Oil goes into a pump's crankcase through a boss on top, and this cap closes it while letting the case breathe as it warms. The boss is 31 mm wide. From its top face, the datum, it has a recess 28.2 mm wide and 1.15 mm deep for a 24 × 1.5 O-ring, then an M24 × 1.5 thread to a depth of 21 mm. Oil splashes below it. It must come off by hand or with a spanner, in a damp cabinet without direct spray. The pump sells 8,000 a year.

The cap is moulded in PA6 with 30 % glass, which stands warm oil and is stiff enough for a thread. The M24 × 1.5 is cut after moulding. It runs about 10 mm down a 14 mm neck, some seven turns.

A 30 mm hexagon, 8.5 mm high, takes a spanner. It covers the O-ring's recess and stops on the boss, so the ring is always squeezed by the same 0.35 mm, or 23 %. Under the hexagon a relief of 21.9 mm ends the thread.

The inside is hollow from the neck to the dome, with a bore of about 19 mm. This keeps the neck's wall near 1.5 mm at the relief, and six small pockets lighten the hexagon's corners; thick lumps would sink as they cool. The 2 mm vent goes straight up through the 3 mm crown. It is simple to mould, but relies on the cabinet to keep spray off.

The model, in CadQuery:

```python
"""Filler cap."""

from math import cos, radians, tan
import cadquery as cq

CAP_AF, CAP_HEX, CAP_DOME, CAP_H, CAP_NECK, CAP_BORE, VENT_D = 30, 8.5, 25, 19, 14, 19, 2
CAP_RELIEF = (21.9, -3.6, -1.1)


def slope(angle):
    return tan(radians(angle))


def turned(profile):
    points = [point[:2] for point in profile]
    s = cq.Sketch().polygon([*points, points[0]])
    for r, z, *corner in profile:
        if corner:
            s = s.vertices(cq.NearestToPointSelector((r, z, 0))).fillet(corner[0])
    return cq.Workplane("XZ").placeSketch(s).revolve(360, (0, 0, 0), (0, 1, 0))


def ring(bore, outside, z0, z1):
    return cq.Workplane("XY", origin=(0, 0, z0)).circle(outside / 2).circle(bore / 2).extrude(z1 - z0)


def hexagon(af, z0, z1, draft=0):
    """A hexagon with its upper corners chamfered at 30 degrees."""
    return (
        cq.Workplane("XY", origin=(0, 0, z0))
        .polygon(6, af / cos(radians(30)))
        .extrude(z1 - z0, taper=draft)
        .intersect(turned([(0, z0), (0.6 * af, z0), (0.6 * af, z1 - 0.13 * af * slope(30)), (0.47 * af, z1), (0, z1)]))
    )


CAP_INSIDE = [(0, -CAP_NECK), (CAP_BORE / 2, -CAP_NECK), (CAP_BORE / 2 - 0.3, CAP_H - 3, 6), (VENT_D / 2 + 0.05, CAP_H - 3), (VENT_D / 2, CAP_H), (0, CAP_H)]


def cap_core():
    """The cap's hollow, and six pockets under the hexagon's corners."""
    pocket = cq.Solid.makeCone(1, 0.9, CAP_HEX - 2.5)
    pockets = cq.Workplane("XY").polarArray(CAP_AF / 2, 0, 360, 6).eachpoint(lambda loc: pocket.moved(loc))
    return turned(CAP_INSIDE).union(pockets)


def cap_blank():
    return (
        hexagon(CAP_AF, 0, CAP_HEX, 1)
        .union(turned([(0, -CAP_NECK), (11, -CAP_NECK), (12.15, 1.15 - CAP_NECK), (12.3, 0), (CAP_DOME / 2, 0), (CAP_DOME / 2 - 0.3, CAP_H, 8.5), (0, CAP_H)]))
        .cut(cap_core())
    )


result = cap_blank().cut(ring(24, 26, -CAP_NECK, 0)).cut(ring(CAP_RELIEF[0], 26, *CAP_RELIEF[1:]))
```
